Between a drone's rounded fuselage and its detachable left wing sits a fixed root fairing. Design that fairing; 60 are needed a year.

Datum: axis of the main wing tube where it crosses the joint plane. Sizes in mm, aft and up.
- Wing section at the joint: level chord 443, nose 134 ahead and 16 down, 14% thick, 4% camber. The outside must run smoothly into the fuselage, whose flank lies about 39 inboard at the datum. The fairing is never taken off it.
- Tubes pass through: 25.9 diameter at the datum; 13.8 at 135 aft, 6 down. They carry the wing's bending.
- Connector sockets, 14 deep, flush with the joint: 20 diameter at 35 and 61 aft, 8 down; 12 diameter at 87 aft, 4 down. Each has a keyway 3.1 wide and 1.2 deep on its aft side, and must not push inward when mated.
- Two draw latches of 200 N on the top, at 59 ahead and 132 aft. Their keepers lie on this side, in a pocket 22 wide and 26 long, each on two 2.2 mm tapping screws. The pockets' floors lie 15 up at the front latch and 13 up at the rear one, level with those in the wing.
- Rain, -20 to 40 °C.

A double-curved fairing with tube seats, sockets and latch pockets would need a costly mould with slides. At 60 a year it is sintered in PA12 and painted.

- The outer wall is 1.2 mm. The joint face is 3 mm, because the wing is drawn against it.
- The tube bores are 0.3 over size for adhesive, in bosses 6 larger than the tubes.
- Each socket bore has a built-in key and ends in a shoulder 1.5 wide, which takes the push of mating. The leads go on through the middle.
- The keeper pockets stand on thick pads, so the 2.2 mm screws get pilot holes 6.3 deep.
- The inner side follows the fuselage with 0.2 for the bond. The upper rim is cut back before it thins to a feather edge, and a land 8 wide behind it gives the adhesive area. The cut leaves a step of 1 to 2 mm, where the outside wouldn't run smoothly into the fuselage. So once the fairing is bonded, the step is filled out with epoxy filler over 20 mm of the fuselage, which makes a slope of 1 in 10 at most, and sanded before painting.

CAD program (build123d, mm):

```python
"""Left wing root.

x runs outboard from the aircraft's centre plane, y aft from its nose tip, z up from the floor it stands on.
The brief's datum lies at (155, 665, 432).
"""

import math
from bisect import bisect
from functools import cache
from build123d import *

PRINT_WALL = 1.1
GLUE = 0.2  # bond line under a skin
FIT = 0.3  # a tube, pin or connector in a sintered or laser-cut seat
LEAD_IN = 0.5
PILOT = {2.2: 1.7, 2.9: 2.3}  # pilot holes for tapping screws
HULL = [(0, 0, 308, 308, 308, 2, 2), (14, 27, 285, 332, 308, 2, 2.1), (45, 47, 271, 355, 309, 2.05, 2.25),
        (95, 67, 257, 382, 314, 2.1, 2.4), (160, 86, 245, 410, 323, 2.2, 2.55), (250, 104, 235, 437, 339, 2.25, 2.75),
        (350, 116, 230, 458, 358, 2.3, 2.9), (460, 124, 229, 473, 375, 2.3, 3), (580, 127, 231, 482, 384, 2.3, 3.1),
        (720, 126, 235, 482, 386, 2.3, 3.1), (880, 120, 242, 471, 383, 2.3, 3), (1040, 109, 250, 455, 372, 2.3, 2.8),
        (1250, 90, 261, 432, 355, 2.3, 2.6), (1455, 70, 272, 408, 343, 2.3, 2.5), (1620, 53, 283, 386, 335, 2.2, 2.3),
        (1782, 37, 293, 367, 330, 2, 2)]
HULL_DRAFT = math.tan(math.radians(1.2))  # away from the centre plane
ROOT_X = 155
WING_Z = 416
ROOT_LE, ROOT_TE, LE_SWEEP, TE_SWEEP = 531, 974, 0.0385, -0.0935
WING_THICK, WING_CAMBER, WING_EDGE = 0.14, 0.04, 1.0  # half of the trailing edge is one skin
FILLET = [(50, 62, 66, 1.26), (75, 50, 54, 1.17), (100, 32, 36, 1.09), (120, 13, 16, 1.04), (138, 3, 4, 1.01),
          (ROOT_X, 0, 0, 1)]  # x, growth fore and aft, rise of the upper side
ROOT_RIM = [(107, 530), (89, 565), (66, 615), (53, 660), (53, 705), (65, 765), (77, 815), (87, 865), (93, 905)]  # no feather edge
MAIN_SPAR = (665, 432)
REAR_SPAR = (800, 426)
MAIN_JOINER_D = (25.9, 20)
REAR_JOINER_D = (13.8, 10)
ROOT_LATCHES = (606, 797)
ROOT_POWERS = [(700, 424), (726, 424)]
ROOT_SIGNAL = (752, 428)
LATCH_POCKET, LATCH_DEPTH, LATCH_PAD = (22, -26, 46), 9, 3
LATCH_SCREWS, KEEPER_SCREWS = [(-4.5, 38), (4.5, 38)], [(-4.5, -17), (4.5, -17)]
POWER_D, SIGNAL_D, SOCKET_DEPTH, PLUG_DEPTH = 20, 12, 14, 10  # blind-mate connectors
KEYWAY = (3.1, 1.2)
SHOULDER = 1.5


def block(x0, x1, y0, y1, z0, z1):
    return Solid.make_box(x1 - x0, y1 - y0, z1 - z0, Plane((x0, y0, z0)))


def rod(d, a, b):
    way = Vector(b) - Vector(a)
    return Solid.make_cylinder(d / 2, way.length, Plane(a, z_dir=way))


def post(d, place, z0, z1):
    return place * rod(d, (0, 0, z0), (0, 0, z1))


def spanwise(d, at, x0, x1):
    return rod(d, (x0, *at), (x1, *at))


def bore(d, a, b):
    """A hole from a to b, with a lead-in at a."""
    mouth = Plane(a, z_dir=Vector(b) - Vector(a))
    return rod(d, a, b) + Solid.make_cone(d / 2 + 2 * LEAD_IN, d / 2 - LEAD_IN, 3 * LEAD_IN, mouth.offset(-LEAD_IN))


def prism(sketch, plane, z0, z1):
    return [Solid.extrude(plane.offset(z0) * face, plane.z_dir * (z1 - z0)) for face in sketch.faces()]


def rounded(x0, x1, y0, y1, radius):
    with BuildSketch() as outline:
        with Locations(((x0 + x1) / 2, (y0 + y1) / 2)):
            RectangleRounded(x1 - x0, y1 - y0, radius)
    return outline.sketch


def solve(f, low, high):
    """Where f changes sign between low and high."""
    for _ in range(40):
        mid = (low + high) / 2
        low, high = (mid, high) if (f(mid) > 0) == (f(low) > 0) else (low, mid)
    return low


LEFT = Rot(0, 90, 0)


def row_at(rows, y):
    """The row at y, on smooth curves that leave the nose as a parabola."""
    knots = [math.sqrt(r[0] - rows[0][0]) for r in rows]
    s = math.sqrt(max(y - rows[0][0], 0))
    k = min(bisect(knots, s), len(rows) - 1)

    def slope(i, c):
        a, b = max(i - 1, 0), min(i + 1, len(rows) - 1)
        if i in (a, b):
            return (rows[b][c] - rows[a][c]) / (knots[b] - knots[a])
        p, q = knots[i] - knots[a], knots[b] - knots[i]
        return ((rows[i][c] - rows[a][c]) * q / p + (rows[b][c] - rows[i][c]) * p / q) / (p + q)

    h = knots[k] - knots[k - 1]
    t = (s - knots[k - 1]) / h
    return [(1 + 2 * t) * (1 - t) ** 2 * rows[k - 1][c] + t * (1 - t) ** 2 * h * slope(k - 1, c)
            + t * t * (3 - 2 * t) * rows[k][c] + t * t * (t - 1) * h * slope(k, c) for c in range(1, 7)]


def body_point(y, angle, wall=0, rows=HULL, draft=HULL_DRAFT):
    """On the left side, wall inside the surface; the angle runs from -90 at the belly to 90 on the back."""
    now, on = row_at(rows, y), row_at(rows, y + 0.01)
    half, belly, back = (now[c] + way * wall * math.hypot(1, (on[c] - now[c]) / 0.01) for c, way in enumerate((-1, 1, -1)))
    mid, n = now[3], now[4] if angle > 0 else now[5]
    cos, sin = abs(math.cos(math.radians(angle))), math.sin(math.radians(angle))
    r = (cos ** n + abs(sin) ** n) ** (-1 / n)
    x = half * r * cos
    return Vector(x, y, mid + ((back - mid if angle > 0 else mid - belly) * r - draft * x) * sin)


def body_section(y, wall=0, rows=HULL, draft=HULL_DRAFT):
    left = [body_point(y, 9 * k, wall, rows, draft) for k in range(-10, 11)]
    return Wire([Edge.make_spline(side, parameters=list(range(21))) for side in (left, [Vector(-p.X, p.Y, p.Z) for p in left])])


def hull_stations(y0, y1, wall):
    stations = [max(y0, wall + 0.25)]
    while stations[-1] < y1 or len(stations) < 4:
        stations.append(stations[-1] + min(1.2 + 0.4 * stations[-1], 45, (y1 - y0) / 3))
    shrink = (y1 - stations[0]) / (stations[-1] - stations[0])
    return [stations[0] + (y - stations[0]) * shrink for y in stations]


@cache
def hull(y0, y1, wall=0):
    """The fuselage's body between two stations, wall inside its surface."""
    return Solid.make_loft([body_section(y, wall) for y in hull_stations(y0, y1, wall)])


def foil_point(t, lead, chord, thick, camber, edge, wall=0, rise=1):
    """y, z at t: -1 is the trailing edge below, 0 the nose, 1 the trailing edge above."""
    def on(t):
        u, r = t * t, abs(t)
        half = 5 * thick * chord * (0.2969 * r - 0.126 * u - 0.3516 * u ** 2 + 0.2843 * u ** 3 - 0.1036 * u ** 4) + edge * u
        z = camber * chord * u * (1 - u) * (1 - 0.625 * u) / 0.18 + (half if t > 0 else -half)
        return Vector(lead + u * chord, z * (1 + (rise - 1) * (1 + math.tanh(8 * t)) / 2))
    way = (on(t + 0.001) - on(t - 0.001)).normalized()
    return on(t) + Vector(way.Y, -way.X) * wall


def foil_wire(point, end=1.0):
    """A closed section through point(t), cut off square at that share of the chord."""
    points = [point(k / 14 * math.sqrt(end)) for k in range(-14, 15)]
    return Wire([Edge.make_spline(points, parameters=list(range(29))), Edge.make_line(points[-1], points[0])])


def leading(x):
    return ROOT_LE + LE_SWEEP * (x - ROOT_X)


def trailing(x):
    return ROOT_TE + TE_SWEEP * (x - ROOT_X)


def wing_point(x, t, wall=0, fore=0, aft=0, rise=1):
    chord = trailing(x) - leading(x)
    slim = min(chord / (chord + fore + aft), 1)  # the root fillet grows longer, not thicker
    p = foil_point(t, leading(x) - fore, chord + fore + aft, WING_THICK * slim, WING_CAMBER * slim, WING_EDGE, wall, rise)
    return Vector(x, p.X, WING_Z + p.Y)


def wing_z(x, y, side, wall=0):
    return wing_point(x, side * solve(lambda t: wing_point(x, side * t, wall).Y - y, 0, 1), wall).Z


def foil_end(wall):
    return 1 if wall <= 0 else 0.96 if wall <= PRINT_WALL else 0.9


ROOT_LATCH_AT = [Pos(ROOT_X, y, round(wing_z(ROOT_X, y, 1)) - LATCH_DEPTH - 1) * Rot(0, 0, -90) for y in ROOT_LATCHES]
ROOT_PLUGS = [(Pos(ROOT_X, *at) * LEFT, POWER_D) for at in ROOT_POWERS] + [(Pos(ROOT_X, *ROOT_SIGNAL) * LEFT, SIGNAL_D)]


def latch_outline(grow=0):
    half, y0, y1 = LATCH_POCKET[0] / 2 + grow, LATCH_POCKET[1] - grow, LATCH_POCKET[2] + grow
    return rounded(-half, half, y0, y1, 6.5 + grow)


def latch_pads(*places, rim=LATCH_PAD):
    return [s for p in places for s in prism(latch_outline(rim), Plane(p), -7.5, 30)]


def latch_pockets(*places):
    pilots = [post(PILOT[2.2], p * Pos(x, y), -6.3, 1) for p in places for x, y in LATCH_SCREWS + KEEPER_SCREWS]
    return [s for p in places for s in prism(latch_outline(), Plane(p), 0, 30)] + pilots


def connector_bosses(plugs, way):
    """way: 1 on the plugs' side of a joint, -1 on the sockets'."""
    return [post(d + 4, place, 0, way * ((PLUG_DEPTH if way > 0 else SOCKET_DEPTH) + SHOULDER)) for place, d in plugs]


def connector_seats(plugs, way):
    """Bores with a key and a shoulder, and a way on for the leads."""
    depth, half = way * (PLUG_DEPTH if way > 0 else SOCKET_DEPTH), (KEYWAY[0] - FIT) / 2
    return [place * (bore(d + FIT, (0, 0, 0), (0, 0, depth)) + post(d - 2 * SHOULDER, Pos(), 0, 1.5 * depth)
                     - block(-half, half, d / 2 - KEYWAY[1] + FIT / 2, d, *sorted((way * 3 * LEAD_IN, 2 * depth)))) for place, d in plugs]


def root_fillet(wall=0):
    return Solid.make_loft([foil_wire(lambda t: wing_point(x, t, wall, fore, aft, rise), foil_end(wall)) for x, fore, aft, rise in FILLET])


def root_rim(grow=0):
    """All that lies inboard of the root's upper rim, from 22 above the wing's chord line up."""
    rim = [(x + grow, y) for x, y in ROOT_RIM]
    with BuildSketch() as inboard:
        with BuildLine():
            Spline(*rim)
            Polyline(rim[-1], (0, rim[-1][1] + 40), (0, rim[0][1] - 40), rim[0])
        make_face()
    return prism(inboard.sketch, Plane.XY, WING_Z + 22, WING_Z + 82)


@cache
def make_left_wing_root():
    """The blend from the fuselage into the wing, with half of each root latch."""
    joiners = [(MAIN_SPAR, MAIN_JOINER_D[0]), (REAR_SPAR, REAR_JOINER_D[0])]
    with BuildPart() as room:
        add(root_fillet(1.2))
        add([block(ROOT_X - 3, 200, 400, 1100, 380, 500)] + latch_pads(*ROOT_LATCH_AT), mode=Mode.SUBTRACT)
        add(root_rim(8), mode=Mode.SUBTRACT)  # a land for the bond
        add([spanwise(d + 6, at, 40, ROOT_X) for at, d in joiners] + connector_bosses(ROOT_PLUGS, -1), mode=Mode.SUBTRACT)
    with BuildPart() as root:
        add(root_fillet())
        add(room.part, mode=Mode.SUBTRACT)
        add(hull(440, 1080, -GLUE), mode=Mode.SUBTRACT)
        add(root_rim(), mode=Mode.SUBTRACT)  # leaves a step of up to 2, which is filled out over the fuselage
        add([bore(d + FIT, (ROOT_X, *at), (40, *at)) for at, d in joiners], mode=Mode.SUBTRACT)
        add(connector_seats(ROOT_PLUGS, -1) + latch_pockets(*ROOT_LATCH_AT), mode=Mode.SUBTRACT)
    return root.part


result = make_left_wing_root()
```
